We need 40,000 a year of a part that ends the swing of a jack stand's release handle. The handle turns a pawl on a shaft between two steel cheeks 27.2 mm apart. Taking the shaft's axis as datum, the pawl's flat back must be stopped at a point 20.4 mm above and 2 mm outboard of it.

The cheeks' outer edges slope at 22 degrees from upright, starting 63 mm above the axis and 5.5 mm inboard. Between the cheeks, from 41 to 63 mm above the axis, sits a welded channel that opens outward and is 21.1 mm wide inside. A user may pull the grip with 250 N at 125 mm from the shaft; at the stop, whose lever is 15.9 mm, this becomes about 2 kN. The part may be welded in place, and the stand is kept in damp sheds.

The stop point lies well below the channel, but still between the cheeks, so the part can be welded to both of them there. A flat plate does this, lying parallel to the cheeks' sloping edges and about 4 mm behind them, which leaves a corner for the weld.

It is blanked in one stroke from 4.76 mm S235, with no bends. The upper 24 mm is a tongue 16 mm wide that stands inside the channel. It is not welded and takes none of the stop's load; it only screens the channel's open side. The lower 20 mm is 27.2 mm wide and fills the gap between the cheeks, where it is welded on both sides. The total length of 44 mm puts the lower edge at the stop point.

The 2 kN meets the plate nearly square. Taken across the cheeks, bending is 2,000 × 27.2/8/75.5 = 90 MPa, so the plate has ample strength. The corners are rounded 2.5 mm for the blanking tool. Bare S235 would rust in a damp shed, so the plate is painted with the rest of the frame after welding.

The part in FreeCAD (millimetres):

```python
"""Pawl cover, the plate that stops the pawl.

The origin is the middle of the tongue's upper edge, on the plate's inner face:
61.2 mm above the shaft's axis and 14.5 mm inboard of it.
y runs up the slope, and z outward, square to the plate.
"""

import FreeCAD as App
import Part
from FreeCAD import Vector

COLUMN_T = 25.4
PLAY = 0.9  # a side
THROAT = COLUMN_T + 2 * PLAY
COVER_T = 4.76
TONGUE_W = 16
TONGUE_L, COVER_L, COVER_R = 24, 44, 2.5
COVER_EDGE = [(TONGUE_W / 2, 0), (TONGUE_W / 2, -TONGUE_L), (THROAT / 2, -TONGUE_L), (THROAT / 2, -COVER_L)]


def both_sides(half):
    """A symmetric outline from its right half."""
    return half + [(-x, y) for x, y in reversed(half)]


points = [Vector(x, y, 0) for x, y in both_sides(COVER_EDGE)]
outline = Part.makePolygon(points + points[:1])
cover = Part.Face(outline).extrude(Vector(0, 0, COVER_T))
corners = [e for e in cover.Edges if e.BoundBox.ZLength > COVER_T / 2]
cover = cover.makeFillet(COVER_R, corners)

result = cover
Part.show(result)
```
